- Springy half of a dust seal in a turning joint: it closes the gap behind a sliding ring and keeps that ring pressed on its track.
- Datum: the flat mouth of a socket, Ø111 to Ø118. At one place a keyway 3 mm wide cuts through it, out to Ø114.
- The sliding ring's back, Ø110.4 to Ø114.4, lies 1.3 mm from the datum.
- A spigot of Ø109.9 passes through the middle. The housing round the outside has a bore of 115.4.
- Seal, ring and socket stand still together; only the ring's far side rubs.
- Push must be light, since it adds friction to the joint, but last for years.
- Dust, splashing water, room temperature.
- One per machine, 1,000 machines a year.

What's needed is a soft ring that fills 1.3 mm and still pushes. Closed-cell EPDM foam does that and doesn't soak up water. At 2 mm thick it is squeezed by 35%, enough to follow unevenness without pressing hard.

The bore equals the spigot, 109.9 mm, so the ring centres itself during assembly. The outside is 114.4, level with the sliding ring's edge and 0.5 mm clear of the housing, so the turning wall doesn't drag it. That gives a width of 2.25 mm. The foam is therefore a little wider than it is thick, and lies flat instead of rolling over when the joint is pushed together.

The keyway is a weak spot. Beyond its end the foam has only 0.2 mm of the mouth to lie on, too little to count on in soft foam. A dab of neutral silicone sealant therefore fills the keyway's open end. The spigot has a pin that slides in along the keyway and would push the dab ahead of it, so the dab goes on the spigot, between pin and foam, as wide as the pin and 2.5 mm high, just before the joint is pushed together. The keyway's floor lies 2.05 mm from the spigot, and a rounded dab of 2 mm would leave a way through over its top. At 2.5 mm the socket's mouth wipes the top down into the keyway's corners, and hardly any is left to squeeze out toward the turning housing. Whenever the joint has been apart, the old sealant is peeled off and a new dab set.

A rim this narrow in soft foam is easily pulled out of shape by a blade. I cut it by laser from 2 mm sheet, which also needs no tool.

The model, in build123d:

```python
"""Elbow seam seal."""

import math
from types import SimpleNamespace as Sizes
from build123d import *

SEAM_GAP = 1  # between a housing and the socket that it turns on
SEAM_PLAY = 0.1
SHOULDER_SEAM = Sizes(name="Shoulder", d=130, spigot=120, depth=12, screw=4, length=10, count=10, at=5.5, band=11.5)
ELBOW_SEAM = Sizes(name="Elbow", d=120, spigot=110, depth=12, screw=4, length=10, count=10, at=5.5, band=11)
FOREARM_SEAM = Sizes(name="Forearm", d=92, spigot=82, depth=12, screw=4, length=10, count=10, at=5.5, band=11)
WRIST_SEAM = Sizes(name="Wrist", d=88, spigot=80, depth=11, screw=3, length=8, count=8, at=5, band=10)
NARROW_SEAL = Sizes(t=2, top=0.3)  # the elbow's is thinner than it is wide, so that it does not roll over
LARGE = Sizes(
    name="Large", gear="strain wave reducer, hollow unit 25, 100 to 1, 67 N m, bore 29, with dowel holes", gear_d=115, gear_flange=9, gear_pcd=102, gear_body=90, gear_depth=27.5,
    gear_rise=21, gear_length=55.5, gear_bore=29, gear_shaft=35, output_d=76, output_pcd=57, input_d=42, input_pcd=35.5, gear_grams=(1428, 420, 200),
    seat=14, screw=4, gear_screw=16, output_screw=12, load_ring=1, dowel_angles=(45, 135, 225, 315), flange_z=-SEAM_GAP - SHOULDER_SEAM.depth,
    motor_d=85, stack=13, winding=5.5, motor_rim=2.2, lead_r=36.5, lead_pitch=3, lead_slot=12, stator_bore=63, rotor_bore=51, motor_torque=1.4, torque_constant=0.15, motor_grams=(164, 168, 120),
    lift=0, shaft_screw=20, shaft_bore=21, journal=25, bearing="6805", bearing_d=37, bearing_w=7, inner_ring=28.8,
    washer_d=37, star_root=17, spoke=5, wave_name="Large", wave_t=0.55, wave_preload=0.5, wave_force=300,
    tube=19, tube_bore=14, tube_bearing=Sizes(bearing="6703", journal=17, inner_ring=19.6, bearing_d=23, bearing_w=4), tube_nut=20,
    output_ring=30, motor_ring=44, pin_r=28, post_r=45.5, board_d=102, pad=Sizes(x=21, y=-11, wide=16, long=36), rated=90, peak=150,
    sockets={"J1": (0, -32), "J2": (38, 8), "J3": (40, -14), "J4": (0, 41), "J5": (-36, 18)})  # bus by the tube, bus by the side, motor, encoders, brake
SMALL = Sizes(
    name="Small", gear="strain wave reducer, hollow unit 17, 100 to 1, 24 N m, bore 19", gear_d=84, gear_flange=7, gear_pcd=74, gear_body=64, gear_depth=28.5,
    gear_rise=20, gear_length=56.5, gear_bore=19, gear_shaft=24, output_d=54, output_pcd=40, input_d=32, input_pcd=25.5, gear_grams=(680, 200, 120),
    seat=12, screw=3, gear_screw=12, output_screw=8, load_ring=0, dowel_angles=(), flange_z=-SEAM_GAP - WRIST_SEAM.depth,
    motor_d=60, stack=10, winding=4.5, motor_rim=1.8, lead_r=25.5, lead_pitch=1.8, lead_slot=8, stator_bore=43, rotor_bore=33, motor_torque=0.5, torque_constant=0.09, motor_grams=(68, 70, 54),
    lift=0, shaft_screw=16, shaft_bore=13.5, journal=17, bearing="6803", bearing_d=26, bearing_w=5, inner_ring=19.9,
    washer_d=24, star_root=12, spoke=4, wave_name="Small", wave_t=0.35, wave_preload=0.35, wave_force=100,
    tube=12, tube_bore=8, tube_bearing=Sizes(bearing="6700", journal=10, inner_ring=12.2, bearing_d=15, bearing_w=4), tube_nut=13,
    output_ring=21, motor_ring=34, pin_r=22.5, post_r=33, board_d=80, pad=Sizes(x=15, y=-6, wide=12, long=24), rated=24, peak=50,
    sockets={"J1": (0, -27), "J2": (27, 8), "J3": (27, -9), "J4": (0, 31), "J5": (-29, 14), "J6": (-4, 22)})  # and tool
HEAVY = Sizes(**vars(LARGE) | dict(gear="high-torque strain wave reducer, hollow unit 25, 100 to 1, 87 N m, bore 29, with dowel holes", stack=23, motor_torque=2.4,
                                   motor_grams=(291, 170, 191), shaft_screw=30, wave_name="Heavy", wave_t=0.6, wave_force=400, rated=140, peak=200))
HEAVY.lift = HEAVY.stack - LARGE.stack  # of all that lies behind the motor
INPUT_THREAD = 4.5
FLANGE_T = 3
WASHER_T = 1
STAR_T = 1.5
PRESSURE_T = 1.5
WAVE_HIGH = 1.2
POST = 16
POST_BOSS = 7.4
PLATE_T = 4
BOARD_SPACER = 3
BOARD_T = 1.6
RETAINER_SPACER = 12
RING_T = 3
READ_GAP = 0.5
READ_T = 3
for drive in HEAVY, LARGE, SMALL:
    drive.face_z = drive.seat - drive.gear_rise  # output face
    drive.gear_top = drive.seat + drive.gear_depth
    drive.input_z = drive.face_z - 1 + drive.gear_length
    drive.output_thread = 1.5 * drive.screw
    drive.stack_z = drive.input_z + 3
    drive.stack_top = drive.stack_z + drive.stack
    drive.hub = drive.shaft_screw - INPUT_THREAD + 0.5
    drive.hub_top = drive.input_z + drive.hub
    drive.sleeve_top = drive.stack_top + drive.winding + 3
    drive.sleeve_bore = drive.motor_d - 1.6
    drive.bearing_z = drive.sleeve_top + FLANGE_T - drive.bearing_w
    drive.star_z = drive.bearing_z + drive.bearing_w + WASHER_T
    drive.wave_z = drive.star_z + STAR_T + PRESSURE_T
    drive.nut_z = drive.wave_z + WAVE_HIGH  # the shoulder that the encoder hub is screwed down on
    drive.nut_thread = drive.journal - 1
    drive.plate_r = drive.post_r + POST_BOSS / 2
    drive.plate_z = drive.sleeve_top + FLANGE_T + POST
    drive.ring_top = drive.plate_z - READ_T - READ_GAP
    drive.shaft_top = drive.ring_top - RING_T - READ_GAP
    drive.tube_nut_z = drive.plate_z + drive.tube_bearing.bearing_w
    drive.read_y = drive.motor_ring / 2 + 5  # the read head's screws
    drive.board_z = drive.plate_z + PLATE_T + BOARD_SPACER
    drive.retainer_z = drive.board_z + BOARD_T + RETAINER_SPACER
LARGE.scallop_r, SMALL.scallop_r, SCALLOP = 54.5, 41.5, 12  # the boards, and the wrists' encoder plate, clear the caps' bosses
ELBOW = Sizes(name="Elbow", d=120, length=140, edge=16, side_z=68, side_x=82, blend=8, skirt=115.4, seal_d=None, seal=NARROW_SEAL, side=FOREARM_SEAM, end=ELBOW_SEAM, drive=LARGE)


def corners(profile):
    """The points of a closed outline (r, z); a third number chamfers that corner."""
    points = []
    for before, here, after in zip(profile[-1:] + profile, profile, profile[1:] + profile[:1]):
        for other in (before, after) if len(here) > 2 else ():
            share = here[2] / math.dist(here[:2], other[:2])
            points.append((here[0] + (other[0] - here[0]) * share, here[1] + (other[1] - here[1]) * share))
        if len(here) == 2:
            points.append(here)
    return points


def half_section(profile, plane=Plane.XZ):
    with BuildSketch(plane) as section:
        with BuildLine():
            Polyline(*corners(profile), close=True)
        make_face()
    return section.sketch


def ring_profile(bore, outside, z0, z1):
    return [(bore / 2, z0), (outside / 2, z0), (outside / 2, z1), (bore / 2, z1)]


def turned(profile):
    with BuildPart() as piece:
        revolve(half_section(profile))
    return piece.part


def ring(bore, outside, height):
    return turned(ring_profile(bore, outside, 0, height))


h = ELBOW

result = ring(h.end.spigot - SEAM_PLAY, (h.seal_d or h.skirt) - 1, h.seal.t)  # a dab of sealant fills the socket's keyway under it
```
